A small gearmotor turns a worm in a prosthetic thumb's drive. This piece holds the motor in line with the worm and closes the worm's housing. Datum: motor face z = 0, shaft axis = z, toward the worm (mm).

- Motor: face 12 (x) by 10 (y), centring boss 4.0 diameter and 0.7 high, two M1.6 threads at x = ±4.5, 3 mm shaft.
- Housing: flat face at z = 2.5 with a 9.00 bore. In it, at z = 3.8, lies a ball bearing of 9 outside diameter. Only its outer ring may be touched, beyond a diameter of 7.6.
- Housing threads: M1.6, 4.5 deep, at x = ±7.7, y = -3.4, reached from the motor's side.
- A cover passes at y = 5.5.
- Thrust from the worm: up to 110 N, through that bearing.
- Motor and worm axes within 0.03.
- 100 a year.

Alignment decides this piece. The motor's boss sits in a 4.02 mm reamed hole, and a spigot of 8.98 mm enters the housing's bore. With 0.01 mm of offset possible at each, the axes stay within 0.02 mm. That calls for a milled and reamed part, in 6061-T6.

The plate is 2.5 mm thick. The motor's two countersunk screws go in from the worm's side, so their heads have to sink into the face that meets the housing. Each mouth is 3.7 mm wide and begins 2.65 mm from the axis. I therefore cut the spigot to 4.8 mm wide, and it passes between them.

The spigot is 1.3 mm high and reaches the bearing. A 0.3 mm relief inside 7.6 mm keeps it off the inner ring. It takes the worm's thrust. The fixing screws stand to one side of that, so the plate pries about its edge at y = -5, and each screw sees up to 110 × 5 / (2 × 1.6) = 172 N, about 135 MPa in an M1.6.

Those screws sit in two ears on the side away from the cover. Toward the cover the outline narrows and stays within the motor's own depth.

CAD program (FreeCAD, mm):

```python
"""Swing flange."""

import math

import FreeCAD as App
import Part
from FreeCAD import Vector

MOTOR_HOLES = 9
MOTOR_BOSS, MOTOR_SCREW_HOLE, MOTOR_SINK = 4, 1.8, 3.7  # its boss; the holes of its ISO 7046 screws
FLANGE_T, FLANGE_HALF, FLANGE_SPIGOT = 2.5, (6.3, 5), (2.4, 1.3, 0.02)  # 0.5 over half the width of its narrow end, and half its depth; the spigot's half width between the screws, its height and its play
SWING_EARS = [(side * 7.7, -3.4) for side in (-1, 1)]
EAR_WALL = 1.8
FLANGE_RELIEF = 0.3                                     # the swing flange bears on a bearing's outer ring only
BEARING, BEARING_RING = (5, 9, 2.5), (6, 7.6)           # MR95 ball bearing; the shoulders that bear on its inner and on its outer ring
FAR = 60


def outline(*corners):
    """A face through corners (u, v); the third number rounds that corner."""
    points = [Vector(u, v, 0) for u, v, _ in corners]
    arcs = []
    for i, (_, _, radius) in enumerate(corners):
        back = (points[i - 1] - points[i]).normalize()
        ahead = (points[(i + 1) % len(points)] - points[i]).normalize()
        angle = back.getAngle(ahead) / 2
        reach = radius / math.tan(angle)
        middle = (back + ahead).normalize() * (radius / math.sin(angle) - radius)
        arcs.append((points[i] + back * reach, points[i] + middle, points[i] + ahead * reach))
    edges = []
    for i, arc in enumerate(arcs):
        edges.append(Part.Arc(*arc).toShape())
        edges.append(Part.makeLine(arc[2], arcs[(i + 1) % len(arcs)][0]))
    return Part.Face(Part.Wire(edges))


def swing_flange_plan():
    (half, deep), (x, _) = FLANGE_HALF, SWING_EARS[1]
    return outline((-x - EAR_WALL, -deep, 1.4), (x + EAR_WALL, -deep, 1.4), (x + EAR_WALL, -1.5, 2), (half - 0.5, deep, 2), (0.5 - half, deep, 2), (-x - EAR_WALL, -1.5, 2))


def flange_spigot(bore_d):
    half, height, play = FLANGE_SPIGOT
    disc = Part.makeCylinder((bore_d - play) / 2, height, Vector(0, 0, FLANGE_T))
    return disc.common(Part.makeBox(2 * half, 2 * FAR, height, Vector(-half, -FAR, FLANGE_T)))


def motor_seat(plan, bore_d):
    """The plate with its spigot, and the holes for the motor's boss and screws; the motor's face lies on z = 0."""
    hole, sink = MOTOR_SCREW_HOLE / 2, MOTOR_SINK / 2
    seat = plan.extrude(Vector(0, 0, FLANGE_T)).fuse(flange_spigot(bore_d)).removeSplitter()
    seat = seat.cut(Part.makeCylinder((MOTOR_BOSS + FLANGE_SPIGOT[2]) / 2, FAR))
    for side in (-1, 1):
        x = side * MOTOR_HOLES / 2
        seat = seat.cut(Part.makeCylinder(hole, FLANGE_T, Vector(x, 0, 0)))
        seat = seat.cut(Part.makeCone(hole, sink, sink - hole, Vector(x, 0, FLANGE_T - (sink - hole))))
    return seat


part = motor_seat(swing_flange_plan(), BEARING[1])
part = part.cut(Part.makeCylinder(BEARING_RING[1] / 2, FAR, Vector(0, 0, FLANGE_T + FLANGE_SPIGOT[1] - FLANGE_RELIEF)))
for x, y in SWING_EARS:
    part = part.cut(Part.makeCylinder(MOTOR_SCREW_HOLE / 2, FLANGE_T, Vector(x, y, 0)))

result = part.removeSplitter()
Part.show(result)
```
